- Two of these, 90.4 mm apart, hold an underwater arm's upright slew pin and the tail pin of its slewing actuator.
- Datum: slew axis; x right, y aft.
- Slew pin: 15.95 mm, at (0, 0). Tail pin: 13 mm ends with 0.6 mm corner radii, at (28, 241).
- A 16 mm web joins the plates along x = −26, with M8 screws at y = 80, 165 and 250.
- The lower plate is held from below by M8 screws that enter it by 15 mm: (14, 38), (48, 104), (61, 165), (−2, 162), (2, 258).
- The upper one carries a 20 mm zinc anode on an M5 screw.
- The arm sweeps past the front: stay within 45 mm of the axis there.
- Load per plate: 3.1 kN at the slew pin, 2.3 kN at the tail pin.
- Sea water, 300 m; weight in water counts.
- 40 a year.

Upper and lower plate share both pins and the web, so one drawing serves for both. Each carries a few holes that only the other uses, which costs less than a second set-up.

I mill it from 6061-T6 plate and hard anodise it against the sea. On the upper plate the anode's M5 thread is masked meanwhile and stays bare: the coat insulates, and the zinc protects the plate only through its screw. On the lower plate this thread stays empty and is coated with the rest, as bare metal would pit there. The thickness of 25 mm comes from the mounting screws: their threads are 17.5 mm deep and drilled to 20.6, and stay blind. It also keeps the slew pin's pressure low, at 3,100 / (16 × 25) = 8 MPa.

Both pin holes are reamed. The tail pin's hole is eased by 0.6 mm at both faces to clear the radius at the pin's shoulder.

Three 48 mm holes between the screws take out 0.37 kg of metal, and foam discs can be bonded into them. The front is rounded closely about the slew pin so that the arm can pass.

The model, in build123d:

```python
"""Base plate. Upper and lower plate are alike."""

from build123d import *

UP = (0, 0, 1)
DOWN = (0, 0, -1)
RIGHT = (1, 0, 0)
AFT = (0, 1, 0)
UNDER = (Align.CENTER, Align.CENTER, Align.MAX)
PITCH = {3: 0.5, 4: 0.7, 5: 0.8, 6: 1, 8: 1.25, 10: 1.5, 12: 1.75}
CLEAR = {3: 3.4, 4: 4.5, 5: 5.5, 6: 6.6, 8: 9}
EDGE = 0.4  # lead-in of the slew pin's hole
ANODE_THREAD = (5, 7)
BASE = 25
BASE_OUTLINE = [(-35, -35, 34), (35, -35, 34), (35, 52, 30), (80, 135, 40), (60, 275, 20), (-35, 275, 15)]
BASE_INSERTS, SLEW_TAIL = [(10, 76), (20, 132), (22, 192)], (28, 241)
BASE_BOLTS = [(14, 38), (48, 104), (61, 165), (-2, 162), (2, 258)]
BASE_THREAD = 17.5
WEB_X = -26
WEB_SCREWS = (80, 165, 250)
SLEW_PIN = 16
INSERT_SMALL = 48
PIN_END = 13
PIN_FILLET = 0.6
BASE_ANODE = (55, 215)


def at(x, y, z, way=UP, across=None):
    """A place whose z axis points along way."""
    return Plane((x, y, z), x_dir=across or (AFT if abs(way[0]) > 0.9 else RIGHT), z_dir=way).location


def outline(*corners):
    """A sketch through corners (x, y) or (x, y, radius)."""
    with BuildSketch() as sketch:
        Polygon(*[c[:2] for c in corners], align=None)
        for x, y, radius in (c for c in corners if len(c) > 2 and c[2]):
            fillet(sketch.vertices().sort_by_distance((x, y, 0))[0], radius)
    return sketch.sketch


def bore(places, diameter, depth, lead_in=0):
    with Locations(*places):
        Cylinder(diameter / 2, depth, align=UNDER, mode=Mode.SUBTRACT)
        if lead_in:
            Cone(diameter / 2, diameter / 2 + lead_in, lead_in, align=UNDER, mode=Mode.SUBTRACT)


def tapped(places, thread, depth, pitch=None):
    """A blind thread, drilled 2.5 pitches deeper."""
    pitch = pitch or PITCH[thread]
    bore(places, thread, depth)
    bore(places, round(thread - pitch + 0.01, 1), depth + 2.5 * pitch)


def anode_seat(place):
    tapped([place], *ANODE_THREAD)


def face_edges(part, z):
    return part.faces().filter_by(Plane.XY).filter_by_position(Axis.Z, z - 0.01, z + 0.01).edges()


with BuildPart() as plate:
    extrude(outline(*BASE_OUTLINE), BASE)
    fillet(face_edges(plate, 0) + face_edges(plate, BASE), 2)
    bore([at(0, 0, BASE)], SLEW_PIN, BASE, EDGE)
    bore([at(*SLEW_TAIL, BASE), at(*SLEW_TAIL, 0, DOWN)], PIN_END, BASE, PIN_FILLET)
    anode_seat(at(*BASE_ANODE, BASE))
    bore([at(x, y, BASE) for x, y in BASE_INSERTS], INSERT_SMALL, BASE)
    bore([at(WEB_X, y, BASE) for y in WEB_SCREWS], CLEAR[8], BASE)
    tapped([at(x, y, 0, DOWN) for x, y in BASE_BOLTS], 8, BASE_THREAD)

result = plate.part
```
